Shaft for a pump rotor at 60,000 rpm, 1,500 a year. Zero is the upper face of the ball bearing's inner ring; up is positive, in mm.

- Bearing: bore 8, from -7 to 0, clamped from below by a nut that centres on 8 for its first 2.5 and then has an M6 thread.
- Fixed tube, bore 13, round the shaft from 2.5 to 24.
- Ring magnet of the motor: bore 12, from 27 to 49, bonded on from below.
- Motor winding: bore 23, up to 55.
- Aluminium rotor: bore 16, from 68 to 109, shrunk on. Its bore opens with speed and at 80 °C.
- Safety bearing: bore 6, fixed, from 112.8 to 117.8. The shaft must not touch it in normal running but must meet it before the top has moved 0.2.

Thrust is 40 N upward and motor torque 0.02 N m. Knocks drive the top into the safety bearing at full speed.

The top end strikes a bearing at about 18 m/s surface speed, so it must be hard, while the rest must stay tough. 42CrMo4 does both: the shaft is turned, the end pin hardened, and the seats ground.

The pin is 5.7 mm, which leaves 0.15 mm all round inside the safety bearing. The rotor's seat is 16.065 mm over 40 mm of length. That 0.065 mm of interference is there because the aluminium bore opens when fast and hot.

A 20 mm collar from 49 to 68 stops the magnet on one side and the rotor on the other, and clears the winding by 1.5 mm. The magnet's seat is 11.94 mm, leaving 0.03 mm a side for adhesive. The same diameter passes the fixed tube with 0.5 mm to spare.

The 8 mm journal is 9 mm long: 7 for the bearing and 2 to centre the nut. Below it a 4.6 mm relief lets the M6 thread run out. The 40 N thrust puts only 2.4 MPa there. Tightening the nut loads it far more: 2 N m clamps with about 1.7 kN, which is 100 MPa of tension, and twists the relief with up to 105 MPa of shear. Together that is some 210 MPa, against a yield of about 750 MPa for 42CrMo4 quenched and tempered, so the relief holds.

CAD program (CadQuery, mm):

```python
"""Shaft."""

import cadquery as cq

BREAK, LEAD_IN, RELIEF = 0.3, 0.7, 2
SHAFT_SHRINK = 0.065
BOND = 0.06
CORE_Z = 59
BEARING_BORE = 8
BEARING_H = 7
BEARING_Z = 24
ROTOR_Z = 84
ROTOR_H = 84.5
BELL_H = 15
ROTOR_BORE = 16
WELL_FLOOR = 56
RETAINER_SPIGOT = 6.5
RINGS = 3
RING_H = 4
MAGNET_OFFSET = 0.2
MAGNET_SEAT = ROTOR_H - RETAINER_SPIGOT - RINGS * RING_H
FIXED_Z = ROTOR_Z + MAGNET_SEAT - MAGNET_OFFSET
SAFETY_BORE = 6
SAFETY_H = 5
SAFETY_GAP = 0.15
NUT_H = 6
CARRIER_Z = FIXED_Z - NUT_H
SHAFT_Z = BEARING_Z + BEARING_H
SHAFT_D, SHAFT_THREAD, SHAFT_TAIL, JOURNAL_L, COLLAR_D = 12, 6, 17, 9, 20
MAGNET_H = 22
MAGNET_Z = CORE_Z - 1
COLLAR_FROM, COLLAR_TO = MAGNET_Z + MAGNET_H - SHAFT_Z, ROTOR_Z + BELL_H - SHAFT_Z
PIN_FROM, PIN_TO, SHAFT_PIN_D = ROTOR_Z + WELL_FLOOR - 1 - SHAFT_Z, CARRIER_Z + SAFETY_H - SHAFT_Z, SAFETY_BORE - 2 * SAFETY_GAP
SHAFT_NECK_D = SHAFT_THREAD - 1.4
SHAFT = (
    [(SHAFT_THREAD, -SHAFT_TAIL, LEAD_IN), (SHAFT_THREAD, -JOURNAL_L - RELIEF), (SHAFT_NECK_D, -JOURNAL_L - RELIEF), (SHAFT_NECK_D, -JOURNAL_L),
     (BEARING_BORE, -JOURNAL_L, BREAK), (BEARING_BORE, 0), (SHAFT_D - BOND, 0, BREAK), (SHAFT_D - BOND, COLLAR_FROM),
     (COLLAR_D, COLLAR_FROM, BREAK), (COLLAR_D, COLLAR_TO, BREAK), (ROTOR_BORE + SHAFT_SHRINK, COLLAR_TO),
     (ROTOR_BORE + SHAFT_SHRINK, PIN_FROM, LEAD_IN), (SHAFT_PIN_D, PIN_FROM), (SHAFT_PIN_D, PIN_TO, BREAK)],
    [(0, -SHAFT_TAIL), (0, PIN_TO)])


def half_section(outside, inside):
    corners = outside + inside[::-1]
    points = []
    for i, (d, z, *size) in enumerate(corners):
        corner = cq.Vector(d / 2, z)
        if not size:
            points.append(corner)
            continue
        # a chamfered corner becomes one point on each adjoining edge
        for near_d, near_z, *_ in (corners[i - 1], corners[(i + 1) % len(corners)]):
            along = (cq.Vector(near_d / 2, near_z) - corner).normalized()
            points.append(corner + along * size[0])
    return cq.Workplane("XZ").polyline(points).close()


result = half_section(*SHAFT).revolve(360, (0, 0, 0), (0, 1, 0))
```
